Half of a delivery robot's bumper is a C of rubber that needs a stiff backbone bonded into its underside. Measured from the robot's centre and the floor, the rubber is 486 mm wide with R98 corners, runs from 7 to 255 ahead and spans 30 to 46 in height. The backbone rides on two M8 shoulder screws, 68 either side of centre and 78 up, whose shoulders seat on its rear face 217 ahead; everything slides back 5 mm. Two M3 setting screws for switches sit 106 up, each 5.5 to the right of a shoulder screw. Castors sweep 64 mm round points at 0 and 137 either side, 160 ahead. A foot may press down with 700 N; fixed ledges 1 mm below catch the legs up to 180 ahead. Floors are mopped. Yearly need: 3,000.

The foot decides the section. Midway between the two supports, 136 mm apart, 700 N gives 700 x 136 / 4 = 23,800 N mm. A strip 18 mm wide and 6 mm thick has 108 mm³, so it sees 220 MPa. S235 would have almost no margin left; S355 has. The corners, outside the two supports, must be tested.

The C and its two supports come from one laser-cut blank. The supports are arms 40 mm wide, bent upright in one stroke with a 10 mm inside radius. They stand between the castors' sweeps and rise to 111 mm, high enough for the M3 threads. The shoulder screws' threads pass through 8.1 mm holes. The legs are 20 mm wide and rely on the ledges beneath them. The nose's inner edge lies 234 mm ahead, so it still clears the castors by 5 mm when pushed in. Powder coat protects it from mop water. At 0.06 to 0.08 mm a side it would narrow the 8.1 mm holes to as little as 7.94 mm, too tight for an M8 thread of up to 7.97 mm, so these holes and the M3 threads are masked. On a sharp laser-cut edge the coat would thin and let rust start, and a hand under the robot could be cut. All cut edges but those of the 8.1 mm holes are therefore broken by 0.3 mm on both faces of the flat blank, before bending and coating. These holes are only deburred, as the screws' 10 mm shoulders seat on the narrow ring round them; shoulder and nut cover their edges. The program gives this as a note and draws the edges square.

The part in CadQuery (millimetres):

```python
"""Bumper carrier."""

import cadquery as cq

SIDES = (1, -1)
BUMPER = (486, 510, 98)
BUMPER_Z = 30
BUMPER_FROM_Y = 7
PAN_T = 3
SHELF_Z = 100
SHELF_TOP = SHELF_Z + PAN_T
BUMPER_PIN_X = 68
BUMPER_PIN_Z = 78
BUMPER_ARM_Y = 217
BUMPER_ARM_W = 40
BUMPER_ARM_TOP = 111
CARRIER_OUTSIDE, CARRIER_INSIDE, CARRIER_T, BUMPER_PIN_HOLE = (480, 504, 95), (440, 468, 78), 6, 8.1
SWITCH_T = 6.4
SETTER_X = 5.5


def rounded(outline, t):
    """A plate with rounded corners, standing on BUMPER_Z."""
    width, depth, radius = outline
    return (
        cq.Workplane("XY", origin=(0, 0, BUMPER_Z))
        .box(width, depth, t, centered=(True, True, False))
        .edges("|Z")
        .fillet(radius)
    )


SETTERS = [(s * BUMPER_PIN_X + SETTER_X, SHELF_TOP + SWITCH_T / 2) for s in SIDES]  # screws that set where the switches trip

t, y, z = CARRIER_T, BUMPER_ARM_Y, BUMPER_Z
arm_end = CARRIER_INSIDE[1] / 2 + 1
bend = 10 + t  # outer radius of the bend
arm = (
    cq.Workplane("YZ")
    .moveTo(arm_end, z)
    .lineTo(y + bend, z)
    .tangentArcPoint((y, z + bend), relative=False)
    .lineTo(y, BUMPER_ARM_TOP)
    .lineTo(y + t, BUMPER_ARM_TOP)
    .lineTo(y + t, z + bend)
    .tangentArcPoint((y + bend, z + t), relative=False)
    .lineTo(arm_end, z + t)
    .close()
    .extrude(BUMPER_ARM_W / 2, both=True)
)

carrier = (
    rounded(CARRIER_OUTSIDE, t)
    .cut(rounded(CARRIER_INSIDE, t))
    .intersect(
        cq.Workplane("XY", origin=(0, BUMPER_FROM_Y + 12, BUMPER_Z))
        .box(BUMPER[0], BUMPER[1], t, centered=(True, False, False))
    )
)
for s in SIDES:
    carrier = carrier.union(arm.translate((s * BUMPER_PIN_X, 0, 0)))

holes = (
    cq.Workplane("XZ", origin=(0, BUMPER_ARM_Y, 0))
    .pushPoints([(s * BUMPER_PIN_X, BUMPER_PIN_Z) for s in SIDES])
    .circle(BUMPER_PIN_HOLE / 2)
    .pushPoints(SETTERS)
    .circle(3 / 2)
    .extrude(-t)
)

result = carrier.cut(holes)
```
